One ejector has to serve four suction cups in a robot's gripper, and a vacuum switch must read the same line. Design the distributor, for 800 grippers a year. It hangs under a 5 mm plate by two countersunk M4 x 12 screws, 38 mm apart. The suction hose arrives from below at a swivelling G1/8 elbow. Four hoses with a 4 mm bore leave through straight M5 fittings, two toward the gripper's sides and two toward its front. The switch's thin hose has an M5 fitting as well and also leaves to the front. Vacuum is about 0.6 bar, the air carries some cardboard dust, and every gram counts against the carton's weight.

Six ports and two screws fit in a bar of 20 x 80 x 18 mm. I mill it from 6061-T6: light, airtight and without a casting tool.

A single 4.2 mm gallery runs from end to end. Both of its mouths are tapped M5 and serve the two side hoses, so no drilled end needs a plug. The bore is a little wider than the hoses' 4 mm and doesn't throttle them. It is also the tapping size for M5, so the same drill makes the three front ports, which run 13 mm deep and cross the gallery.

The G1/8 inlet comes up in the middle of the underside, so the suction reaches both halves alike. The M4 holes come from above, 9 mm deep and 5.5 mm off the middle toward the back. There they pass the gallery with about 1.4 mm of wall and stay clear of the front ports.

The part in build123d (millimetres):

```python
"""Vacuum manifold."""

from functools import cache
from build123d import *

class Sizes:
    def __init__(self, **sizes):
        self.__dict__.update(sizes)


PITCH = {2: 0.4, 3: 0.5, 4: 0.7, 5: 0.8, 6: 1, 8: 1.25, 10: 1.5}
G_EIGHTH = (9.73, 0.907)
MANIFOLD = Sizes(x=-105, length=80, width=20, high=18, cup_ports=56, switch_port=-10, screws=38, gallery=4.2)
UNDER = (Align.CENTER, Align.CENTER, Align.MAX)


@cache
def tapped(d, depth, pitches=3):
    """A blind thread down from the origin, drilled some pitches deeper."""
    with BuildPart() as hole:
        Cylinder(d / 2, depth, align=UNDER)
        Cylinder((d - PITCH[d]) / 2, depth + pitches * PITCH[d], align=UNDER)
    return hole.part


MANIFOLD_SCREWS = [(-5.5, side * MANIFOLD.screws / 2) for side in (1, -1)]
MANIFOLD_CUP_PORTS = [
    *(Pos(0, side * MANIFOLD.length / 2) * Rot(-90 * side, 0, 0) for side in (1, -1)),
    *(Pos(MANIFOLD.width / 2, side * MANIFOLD.cup_ports / 2) * Rot(0, 90, 0) for side in (1, -1)),
]
MANIFOLD_SWITCH_PORT = Pos(MANIFOLD.width / 2, MANIFOLD.switch_port) * Rot(0, 90, 0)
MANIFOLD_INLET = Pos(0, 0, -MANIFOLD.high / 2) * Rot(180, 0, 0)

with BuildPart() as block:
    Box(MANIFOLD.width, MANIFOLD.length, MANIFOLD.high)
    Cylinder(MANIFOLD.gallery / 2, MANIFOLD.length, rotation=(90, 0, 0), mode=Mode.SUBTRACT)
    with Locations(*MANIFOLD_CUP_PORTS, MANIFOLD_SWITCH_PORT):
        Hole(2.5, 6)
        Hole(MANIFOLD.gallery / 2, MANIFOLD.width / 2 + 3)
    with Locations(MANIFOLD_INLET):
        Hole(G_EIGHTH[0] / 2, 8)
        Hole(8.8 / 2, 11)
    with Locations((0, 0, MANIFOLD.high / 2)), Locations(*MANIFOLD_SCREWS):
        add(tapped(4, 9), mode=Mode.SUBTRACT)

result = block.part
```
